Each suction cup on the lifting head hangs on a stem that gives way upward by 30 mm and passes the vacuum. We use 240 a year.

Datum is the cup's top face, where the stem begins. The cup has a G1/4 male thread, 10 long. The guide is a 16 mm reamed bore in an anodised block, from 94 to 159 mm above the datum. A compression spring, 20.4 inside and 24 outside, pushes the stem down; it is 89 long when fitted and bears against the guide's underside. On top goes an elbow with a G1/8 male thread, 8 long, whose collar rests on the guide and carries everything. The cup pulls with 310 N, with about 42 N sideways in braking. Wood dust everywhere; nobody will oil it.

The stem slides dry, so I choose stainless 303: it doesn't rust in the guide and it turns well.

It is 159 mm long, ending level with the guide's top, where the elbow's collar takes the load. The shank is 15.9 mm, 0.1 under the bore. At the bottom a flange, 28 mm across and 5 mm thick, seats the spring at its fitted length. From there up to 64 mm the stem is 19 mm thick. That part centres the spring, and its shoulder meets the guide 30 mm higher, which ends the stroke before the spring has to.

An 8.8 mm bore runs right through. That is also the tapping size for G1/8, so the top needs no second drill. The wall beside that thread is 3.1 mm, and 310 N stresses it under 3 MPa. Below, a G1/4 thread 14 mm deep takes the cup.

The flange has two flats, 25 mm across, over its full 5 mm, so that a spanner can hold the stem while the cup and the elbow are tightened. With a stem that is round all over, unscrewing a worn cup can loosen the elbow that carries it. The 24 mm spring keeps its seat: pushed aside by its whole 0.7 mm of play, it overhangs a flat by only 0.2 mm.

CAD program (CadQuery, mm):

```python
"""Cup stem. Hollow; the spring sits on its flange, and the shoulder above that ends the stroke."""

import cadquery as cq

PITCH = {3: 0.5, 4: 0.7, 5: 0.8, 6: 1, 8: 1.25, 10: 1.5, 12: 1.75, 14: 2, 16: 2, 18: 1, 20: 2.5, 9.73: 0.907, 13.16: 1.337, 20.96: 1.814}
G18, G14, G12 = 9.73, 13.16, 20.96  # ISO 228 pipe threads G1/8, G1/4, G1/2
CORE = {3: 2.5, 4: 3.3, 5: 4.2, 6: 5, 8: 6.8, 10: 8.5, 12: 10.2, 14: 12, 16: 14, 18: 17, 20: 17.5, G18: 8.8, G14: 11.8, G12: 19}
PROFILE = 45
LEAD_IN = 0.5
PLATE_Z = 1700
CROSS_PLATE_T = 15
ARM_Z = PLATE_Z - 2 * PROFILE - CROSS_PLATE_T - PROFILE / 2
HOLDER = (50, 30, 65)
STEM_D = 16
STEM_PLAY = 0.1
STEM_STROKE = 30
CUP_Z = 1410
CUP_H = 36
SEAT_D = 28
SEAT_FLATS = 25
SEAT_T = 5
STEM_STOP_D = 19
STEM_THREADS = (14, 11)
HOLDER_BOTTOM = ARM_Z - HOLDER[2] / 2
STEM_L, SPRING_L = HOLDER_BOTTOM + HOLDER[2] - CUP_Z - CUP_H, HOLDER_BOTTOM - CUP_Z - CUP_H - SEAT_T

stop, guide = SEAT_T + SPRING_L - STEM_STROKE, STEM_D - STEM_PLAY
stem = (
    cq.Workplane("XY")
    .circle(SEAT_D / 2)
    .extrude(SEAT_T)
    .faces(">Z")
    .workplane()
    .circle(STEM_STOP_D / 2)
    .extrude(stop - SEAT_T)
    .faces(">Z")
    .workplane()
    .circle(guide / 2)
    .extrude(STEM_L - stop)
    .faces("<Z or >Z")
    .edges()
    .chamfer(LEAD_IN)
)

# Blind thread, drilled three pitches deeper.
stem = stem.faces("<Z").workplane().hole(G14, STEM_THREADS[0])
stem = stem.faces("<Z").workplane().hole(CORE[G14], STEM_THREADS[0] + 3 * PITCH[G14])
stem = stem.faces(">Z").workplane().cboreHole(CORE[G18], G18, STEM_THREADS[1])

# flats for a spanner
flats = (
    cq.Workplane("XY")
    .pushPoints([(s * SEAT_FLATS, 0) for s in (-1, 1)])
    .box(SEAT_FLATS, SEAT_D, SEAT_T, centered=(True, True, False))
)

result = stem.cut(flats)
```
